A guide robot's battery, 165 x 200 x 90 mm and 4.4 kg, must slide out through the back of the base, and this part carries it. Take the battery's middle on the floor plate as datum, with y to the rear. Two fixed studs stand at x ±45, y -122; each has a 5.5 mm shoulder, 1.6 mm high, under an 8.5 mm head. A window in the plate, 64 mm wide from y -132 to 144, leaves room below; behind it the plate runs on to y 180. A rear panel's inner face stands at y 175, and two M4 screws come through it at x ±40, 16 mm up. A hold-down strap is screwed on from above with M4 at x ±18, y ±119. A hard stop on a ramp pushes the battery with about 9 N. We need 1,000 a year.

The tray has to lock at the front where no hand reaches, and release from the rear. I cut it from 1.5 mm DC01 sheet and bend it. Two 6 mm slots, open at the front edge, slide under the stud heads; the 1.6 mm shoulders leave 0.1 mm of play over the sheet. At the rear a 25 mm lip meets the panel, so two screws hold the whole tray.

Side rims 25 mm high stand 166 mm apart and leave the battery 0.5 mm a side. A tongue 110 mm wide runs beyond the battery at both ends to reach the studs, the strap and the panel. Its 5.4 mm holes take pressed-in M4 nuts, since 1.5 mm of sheet is too thin for a thread. The nuts under the floor hang in the plate's window, so the tray lies flat. To take the tray out, pull it by the lip for 14 mm, clear of the stud heads, then lift it 4 mm and draw it out, or the nuts catch on the window's rear edge. The 70 x 24 mm opening near the lip is a grip only from 40 mm out, since the plate closes it from below until then.

CAD program (CadQuery, mm):

```python
"""Battery tray. Built about the battery's middle; its tail ends in a lip that the rear panel is screwed to."""

import cadquery as cq

CLINCH_HOLE = {3: 4.2, 4: 5.4, 6: 8.7}  # M3 standoffs, M4 and M6 nuts
PLATE_Z, PLATE_T = 32, 4
PLATE_TOP = PLATE_Z + PLATE_T
BATTERY = (165, 200, 90)
BATTERY_SHEET = 1.5
BATTERY_Y = 90
STRAP_END = 130
BATTERY_TAB_W = 110
BATTERY_RIM = 25
BATTERY_STUD, BATTERY_STUDS = (5.5, 1.6), [(-45, -122), (45, -122)]  # shoulder screws, under whose heads the tray's front slides
BATTERY_SCREWS = [(-40, 52), (40, 52)]  # as seen from behind
STRAP_SCREWS = [(x, y) for x in (-18, 18) for y in (-119, 119)]
PANEL_Y = 267
PANEL_T = 2


def shifted(places, x=0, y=0):
    return [(p[0] + x, p[1] + y) for p in places]


t = BATTERY_SHEET
side, tail = BATTERY[0] / 2 + 0.5 + t / 2, PANEL_Y - PANEL_T - BATTERY_Y

# the trough, with a rim along both sides
trough = (
    cq.Workplane("XY")
    .box(2 * side + t, BATTERY[1], BATTERY_RIM, centered=(True, True, False))
    .edges("|Y and <Z")
    .fillet(2 * t)
)
trough_inside = (
    cq.Workplane("XY", origin=(0, 0, t))
    .box(2 * side - t, BATTERY[1], BATTERY_RIM - t, centered=(True, True, False))
    .edges("|Y and <Z")
    .fillet(t)
)

# the tab that runs from front to tail, and its lip
tab = (
    cq.Workplane("XY", origin=(0, -STRAP_END, 0))
    .box(BATTERY_TAB_W, STRAP_END + tail, BATTERY_RIM, centered=(True, False, False))
    .edges("|X and >Y and <Z")
    .fillet(2 * t)
)
tab_inside = (
    cq.Workplane("XY", origin=(0, -STRAP_END, t))
    .box(BATTERY_TAB_W, STRAP_END + tail - t, BATTERY_RIM - t, centered=(True, False, False))
    .edges("|X and >Y and <Z")
    .fillet(t)
)

tray = trough.cut(trough_inside).union(tab.cut(tab_inside))

strap_holes = cq.Workplane("XY").pushPoints(STRAP_SCREWS).circle(CLINCH_HOLE[4] / 2).extrude(t)
slot_w = BATTERY_STUD[0] + 0.5
stud_slots = (
    cq.Workplane("XY")
    .pushPoints(shifted(BATTERY_STUDS, y=-6))
    .slot2D(12 + slot_w, slot_w, 90)
    .extrude(t)
)
# a grip, once it is drawn out past the floor plate's edge
grip = (
    cq.Workplane("XY", origin=(0, (STRAP_END + tail) / 2, 0))
    .box(70, 24, t, centered=(True, True, False))
    .edges("|Z")
    .fillet(10)
)
lip_holes = (
    cq.Workplane("XZ", origin=(0, tail, 0))
    .pushPoints(shifted(BATTERY_SCREWS, y=-PLATE_TOP))
    .circle(CLINCH_HOLE[4] / 2)
    .extrude(t)
)

result = tray.cut(strap_holes).cut(stud_slots).cut(grip).cut(lip_holes)
```
